A small gear motor drives a burette's spindle nut through one pair of spur gears, and this is the gear on the motor. Measured from the motor's mounting face along its 3 mm shaft, which has a flat at 2.5 mm and ends at 13 mm, the nut's brass teeth (45, module 0.5, 20 degrees) lie from 4.8 to 8.8 mm at a centre distance of 20.25 mm; two screw heads reach down to 4.6 mm within 7.5 mm of the shaft, another wheel of 15.5 mm radius turns about the nut's axis from 9.1 to 13.9 mm, and a plate closes the space at 14 mm. The motor gives 0.1 N·m, 0.15 at peak, at up to 175 rpm in light grease, and 2,000 gears are needed a year.

The centre distance settles the teeth: 2 × 20.25 / 0.5 - 45 = 36. Acetal runs quietly on brass and moulds to this size with its teeth finished.

At peak the tooth force is 150 / 9 = 17 N. Over a 3.8 mm face that bends the teeth with 17 / (3.8 × 0.5 × 0.38) = 24 MPa, which acetal carries.

The toothed part runs from 5.0 to 8.8 mm, 0.4 mm clear of the screw heads and 0.3 mm clear of the other wheel. Four millimetres of width is too short a grip on the shaft, so a hub goes on to 13.4 mm. It is only 7 mm across and passes the other wheel with 1.25 mm to spare.

The D-shaped bore is 0.06 mm tight. The press fit holds the gear along the shaft and the flat takes the torque. A ring-shaped recess, 2 mm deep, thins the web, so rim and hub shrink evenly in the mould.

CAD program (build123d, mm):

```python
"""Piston pinion. The motor's mounting face lies at z = 16 and its shaft points to -z."""

import math
from build123d import *

SUB = Mode.SUBTRACT
DRAFT = 1
STIR_SHAFT = 3
STIR_FLAT = 2.5
BOTTOM_T = 2
MODULE = 0.5
PISTON_TEETH = (36, 45)
BACKLASH = 0.06
GEAR_W = 4
NUT_GEAR_Z = 7.2


def tan(degrees):
    return math.tan(math.radians(degrees))


def polar(radius, degrees):
    return radius * math.cos(math.radians(degrees)), radius * math.sin(math.radians(degrees))


def turn(outside, inside=None, mode=Mode.ADD):
    """A body of revolution about z from its (diameter, z) corners, outside and inside, each listed upward."""
    inside = inside or [(0, outside[0][1]), (0, outside[-1][1])]
    if inside[0][0] == 0 and inside[0][1] != outside[0][1]:
        inside = [(0, outside[0][1]), *inside]
    corners = list(dict.fromkeys((d / 2, z) for d, z in [*outside, *inside[::-1]]))
    with BuildPart(mode=Mode.PRIVATE) as ring:
        with BuildSketch(Plane.XZ):
            Polygon(*corners, align=None)
        revolve(axis=Axis.Z)
    add(ring.part, mode=mode)


def post(d, root, tip, draft=0, at=(0, 0), mode=Mode.ADD):
    """A round boss or hole that is d across at the height root and narrows toward tip."""
    ends = sorted([(d, root), (d - 2 * abs(tip - root) * tan(draft), tip)], key=lambda end: end[1])
    with Locations(at):
        turn(ends, mode=mode)


def slab(wide, long, root, tip, radius=0, draft=0, at=(0, 0), mode=Mode.ADD):
    """A block or pocket that is wide x long at the height root and narrows toward tip."""
    with BuildPart(mode=Mode.PRIVATE) as block:
        with BuildSketch(Plane.XY.offset(root)) as plan, Locations(at):
            RectangleRounded(wide, long, radius) if radius else Rectangle(wide, long)
        face = plan.sketch.face().moved(Pos(0, 0, root - plan.sketch.face().center().Z))
        extrude(face if tip > root else -face, abs(tip - root), taper=draft)
    add(block.part, mode=mode)


def gear(teeth):
    """Involute teeth at 20 degrees, one of them on +x."""
    pitch = MODULE * teeth / 2
    base, tip, root = pitch * math.cos(math.radians(20)), pitch + MODULE, pitch - 1.25 * MODULE
    involute = lambda r: math.tan(a := math.acos(min(base / r, 1))) - a
    half = lambda r: math.degrees((math.pi * MODULE / 2 - BACKLASH) / (2 * pitch) + involute(pitch) - involute(r))
    start, step = max(base, root), 360 / teeth
    flank, edges = (start, (start + tip) / 2, tip), []
    for k in range(teeth):
        at = lambda r, side: polar(r, k * step + side * half(r))
        edges += [Edge.make_three_point_arc(*(at(r, side) for r in flank)) for side in (-1, 1)]
        edges += [Edge.make_line(at(tip, -1), at(tip, 1)), Edge.make_line(at(root, 1), polar(root, (k + 1) * step - half(root)))]
        edges += [Edge.make_line(at(root, side), at(start, side)) for side in (-1, 1) if start > root]
    return Face(Wire.combine(edges)[0])


def teeth(count, low, high, mode=Mode.ADD):
    extrude(Pos(0, 0, low) * gear(count), high - low, dir=(0, 0, 1), mode=mode)


def d_shaft(low, high, more=0, mode=Mode.ADD):
    """The motors' 3 mm shaft with its flat toward +y, or with "more" the bore for it."""
    with BuildPart(mode=Mode.PRIVATE) as shaft:
        post(STIR_SHAFT + more, low, high)
        slab(4, 2, low, high, at=(0, STIR_FLAT - STIR_SHAFT / 2 + more / 2 + 1), mode=SUB)
    add(shaft.part, mode=mode)


with BuildPart() as pinion:
    teeth(PISTON_TEETH[0], NUT_GEAR_Z, NUT_GEAR_Z + GEAR_W - 0.2)
    post(7, NUT_GEAR_Z, BOTTOM_T + 0.6, DRAFT)
    turn([(13.6, 9), (13.7, 11)], [(7.1, 9), (7, 11)], SUB)
    d_shaft(0, 12, -0.06, SUB)

result = pinion.part
```
